We want a holder for one TCMT 16T308 insert whose edge can be moved outward while the boring bar turns. Zero is the holder's front end, rearward positive; heights are from its pocket floor, which lies 23.7 mm from the bar's axis.

The pocket ends at 112 mm, where a thrust screw must bear. Its side wall, which takes the cutting force, lies 12 mm behind the rake plane. An M6 thread lies in the floor at 88 mm, 1 mm behind the rake plane. At 30 mm, on the rake plane, an 8 mm pin comes up from just under the floor and rises 0.3 mm. The edge must move out by at least 0.5 mm for that, return by itself, and have no play. The pin can take 400 N.

At rest the insert's corner stands 17.25 mm high, 0.6 mm ahead of the front end. The bore's wall is at 17.6 mm. Cuts: 0.25 mm a side, in coolant. Fine height setting is needed. 60 a year.

A slide would need clearance, so the holder bends instead. Its tail is clamped by the M6 screw, and a thin neck lets the head swing. The neck's middle is 66 mm back: 36 mm from the pin and 66 mm from the edge. A 0.3 mm lift therefore moves the edge 0.3 x 66 / 36 = 0.55 mm.

The neck is 5 mm thick, 18 mm wide and 28 mm long, with 4 mm corner radii. Full lift, with a 0.04 mm preload, takes about 340 N. The full 15 mm section would be 27 times as stiff, far beyond the pin. Neck stress is estimated at 270 N/mm², which hardened H13 should stand; its life is to be tested.

An M4 screw through the head rests on the pin and sets the height. Its 0.04 mm preload lifts the edge 0.04 x 66 / 36 = 0.07 mm, so a seat placed for 17.25 mm with the neck free would leave the corner at 17.32 mm, and backing the screw off to lower it would lose the preload. The insert's seat therefore lies 0.07 mm lower: the corner stands 17.18 mm high with the neck free, and 17.18 + 0.07 = 17.25 mm at rest on the pin. Another M4 screw, in the tail, meets the pocket's end. The head rises to 16.5 mm under the insert, close to its corner. The body is milled and hardened, and the insert's seat is then spark eroded.

CAD program (build123d, mm):

```python
"""Finishing cartridge. Its tail is clamped, and its neck springs the head back onto the push pin."""

from math import cos, radians, sin, sqrt, tan
from build123d import *

CORE = {3: 2.5, 4: 3.3, 6: 5, 8: 6.8, 10: 8.5, 12: 10.2, 16: 14}
CUT_D = 82.6
FINISH_STOCK = 0.25  # a side, left by the boring cartridges as they lie on their floors
POCKET_FLOOR = 23.8  # of those cartridges, from the bar's axis; this holder's own floor lies 0.1 lower, at 23.7
CART_T, CART_UNDER, CART_OVER, CART_BEVEL, CART_SLOPE = 15, 12, 6, 2.5, 30
MOUNT_Y, MOUNT_HOLE, MOUNT_CBORE, MOUNT_GRIP = -1, 7, 11, 8.5
RADIAL_D = 4
AXIAL_AT = (CART_T / 2, -2)
AXIAL_TAP = (4, 6, 8)
NECK_AT, NECK_L, NECK_T, NECK_R = -66, 28, 5, 4  # the finishing cartridge bends here
PRELOAD_LIFT = 0.07  # the neck's preload on the push pin lifts the insert's corner by so much, so its seat lies lower
INSERT_IC = 9.525
INSERT_T = 3.97
INSERT_R = 0.8
INSERT_RELIEF = 7
INSERT_LEAD = 0.6
CORNER_RELIEF = 3
INSERT_THREAD = 4
INSERT_PROUD = 0.6  # the seat's walls end so far below the spare cutting edges
SCREW_PULL = 0.1


def tap(thread, depth, drilled):
    """A blind tapped hole at the current locations: the thread, and the core drill below it."""
    Cylinder(thread / 2, depth, align=TOP, mode=Mode.SUBTRACT)
    Cylinder(CORE[thread] / 2, drilled, align=TOP, mode=Mode.SUBTRACT)


TOP = (Align.CENTER, Align.CENTER, Align.MAX)
INSERT_CORNER = INSERT_R + sqrt(3) * (INSERT_IC / 2 - INSERT_R)
SLOPE = radians(CART_SLOPE)
FINISHING_SEAT = Plane((CUT_D / 2 - FINISH_STOCK - POCKET_FLOOR - INSERT_CORNER - PRELOAD_LIFT, 0, INSERT_LEAD - INSERT_IC / 2), x_dir=(0, 0, -1), z_dir=(0, 1, 0))
# Tail, high, ramp, head, mount, radial, axial, seat
FINISHING = (-104, 16.5, -17, (-17, 0), -88, (0, -30), -104, FINISHING_SEAT)
MOUTH_W, MOUTH_R = 3 * INSERT_IC, 2  # ahead of its screw the insert has no walls


def cartridge_body(tail, high, ramp, head, mount, radial, axial, seat):
    """x from the pocket's floor, y from the rake face, z forward from the front end, so places behind it are negative. The head stands out to carry the insert's corner."""
    brow = ramp * (1 - (high - CART_T) / tan(SLOPE) / abs(ramp))
    with BuildPart() as cartridge:
        with BuildSketch(Plane.XZ.offset(CART_UNDER)):
            Polygon((0, 0), (high, 0), (high, brow), (CART_T, ramp), (CART_T, tail), (0, tail), align=None)
        extrude(amount=CART_UNDER + CART_OVER, dir=(0, 1, 0))
        split(bisect_by=Plane((CART_T - CART_BEVEL, -CART_UNDER, 0), z_dir=(cos(SLOPE), -sin(SLOPE), 0)), keep=Keep.BOTTOM)
        with Locations((0, -INSERT_PROUD, head[0])):
            Box(high, CART_OVER + INSERT_PROUD, head[1] - head[0], align=Align.MIN, mode=Mode.SUBTRACT)
        with BuildSketch(seat):
            RegularPolygon(INSERT_IC, 3)
        extrude(amount=-INSERT_T, taper=INSERT_RELIEF, mode=Mode.SUBTRACT)
        with BuildSketch(seat.offset(CART_OVER)):
            RectangleRounded(MOUTH_W, MOUTH_W, MOUTH_R, align=(Align.MAX, Align.CENTER))
            with Locations((INSERT_IC - CORNER_RELIEF / 2, 0)):
                Circle(CORNER_RELIEF / 2)
        extrude(amount=-CART_OVER - INSERT_T, mode=Mode.SUBTRACT)
        with Locations(seat), Locations((SCREW_PULL, 0)):
            Hole(INSERT_THREAD / 2, CART_UNDER)
        with Locations(Location((CART_T, MOUNT_Y, mount), (0, 90, 0))):
            CounterBoreHole(MOUNT_HOLE / 2, MOUNT_CBORE / 2, CART_T - MOUNT_GRIP, CART_T)
        with Locations(Location((CART_T, *radial), (0, 90, 0))):
            Hole(RADIAL_D / 2, CART_T)
        with Locations(Location((*AXIAL_AT, axial), (180, 0, 0))):
            tap(*AXIAL_TAP)
    return cartridge.part


body = cartridge_body(*FINISHING)
with BuildPart() as cartridge:
    add(body)
    with BuildSketch(Plane.XZ):
        with Locations((0, NECK_AT)):
            RectangleRounded(2 * (CART_T - NECK_T), NECK_L, NECK_R)
    extrude(amount=CART_UNDER, both=True, mode=Mode.SUBTRACT)

result = cartridge.part
```
